A cargo basket has a gear pocket on each side, and the pocket's rear end is open. Seen from behind, with y outward from the basket's middle and z up from its floor, the basket's side slopes from (255, 0) to a crease at (377.5, 155) mm. The pocket's floor is 3 mm sheet with its top at z = 13. Its outer wall, 3 mm sheet and 369 mm long at the foot, starts at (370, 10) and leans out by 24°. All are welded aluminium. Someone may lean on the wall with 500 N near z = 196. Rain must not stand in the pocket. 100 a year.

Left alone, the outer wall bends about its foot: 500 N × 186 mm over 554 mm³ is 168 MPa, too much for 5052 softened by a weld. An end plate that ties the wall to the basket takes that load in its own plane, where the neck at the crease sees only about 14 MPa.

So the piece closes the pocket and braces it at once. It is 3 mm 5052, the same as its neighbours, so one welding set-up does for all. It follows the basket's slope up to the crease at z = 155, then runs up to the wall at z = 196, which brings the tie close to where people lean.

Both lower corners are clipped by 8 mm. They clear the seam on one side and the bend on the other, and leave two holes that drain the pocket. It is a flat laser-cut blank with six straight edges.

CAD program (FreeCAD, mm):

```python
"""Rear wing web. Drawn flat: x here is the brief's y (outward), y here is the brief's z (up from the basket's floor), and the thickness lies along z."""

import math
import FreeCAD as App
import Part
from FreeCAD import Vector


def cos(a):
    return math.cos(math.radians(a))


def tan(a):
    return math.tan(math.radians(a))


BASKET_T = 3
REAR_HALF = 376
REAR_FLOOR = (-285, 560, 255)
REAR_CREASE = 155
WING_FOOT = 10
WING_Y = 370
WING_LEAN = 24
WING_WEBS, WEB_CLIP = {"Front wing web": (165, 118), "Rear wing web": (500, 196)}, 8  # the end walls of each pocket: x, and z at the wing
REAR_WALL = REAR_HALF + BASKET_T / 2


def bilge_y(z):
    """Where a piece that is welded on the rear tub's bilge meets it."""
    return REAR_FLOOR[2] + z * (REAR_WALL - REAR_FLOOR[2]) / REAR_CREASE + 0.1


name = "Rear wing web"


def wing_y(z):
    return WING_Y + (z - WING_FOOT) * tan(WING_LEAN) - BASKET_T / cos(WING_LEAN)


foot, top = WING_FOOT + BASKET_T, WING_WEBS[name][1]
clip = foot + WEB_CLIP
points = [(bilge_y(clip) + WEB_CLIP, foot), (wing_y(foot) - WEB_CLIP, foot), (wing_y(clip), clip), (wing_y(top), top),
          (bilge_y(REAR_CREASE), REAR_CREASE), (bilge_y(clip), clip)]
outline = Part.makePolygon([Vector(x, y, -BASKET_T / 2) for x, y in points + points[:1]])
web = Part.Face(outline).extrude(Vector(0, 0, BASKET_T))

result = web
Part.show(result)
```
